A hydraulic cylinder behind a lathe spindle works the chuck in front through this link, while bar stock feeds through the middle.

- Rear end: piston with an M60 × 2 inside thread, 30 deep, ending on a shoulder.
- Front end: chuck plunger with an M60 × 2 inside thread, 18 deep, ending on a shoulder.
- Distance between the two shoulders: 764.
- It moves 12 lengthwise inside a spindle bore of 63.5, and turns with the spindle at up to 5,000 rpm.
- Bar of 45 must pass; the passages in piston and plunger are 53.
- Force: up to 22 kN, either way.
- Oil and some coolant. 80 a year.

The threads fix the outside at 60 mm, which leaves 1.75 mm all round in the spindle. I match the bore to the neighbours' 53 mm, so the bar meets no step. The wall is then 3.5 mm.

The weakest section is at the thread root, about 57.5 mm across. Its area is roughly 395 mm², so 22 kN gives 56 MPa, which C45 carries easily.

Seamless precision tube already has both diameters, so the lathe only faces it to 764 mm, chamfers it and cuts the threads. These are 34 mm long at the rear and 22 mm at the front, 4 mm more than each mating thread, so the tube can seat on both shoulders. All four edges have 1 mm chamfers; those in the bore guide the bar in. The tube is blackened against rust.

The model, in CadQuery:

```python
"""Draw tube, at mid-stroke. Z runs forward along the spindle from the face that the chuck seats on: the rear shoulder is at -720, the front one at 44."""

import cadquery as cq

LEAD_IN = 1
BAR_BORE = 53
DRAW_TUBE = 60
DRAW_TUBE_SPAN = (-720, 44)

tube = (
    cq.Workplane("XY", origin=(0, 0, DRAW_TUBE_SPAN[0]))
    .circle(DRAW_TUBE / 2)
    .circle(BAR_BORE / 2)
    .extrude(DRAW_TUBE_SPAN[1] - DRAW_TUBE_SPAN[0])
    .faces("<Z or >Z")
    .edges()
    .chamfer(LEAD_IN)
)

result = tube
```
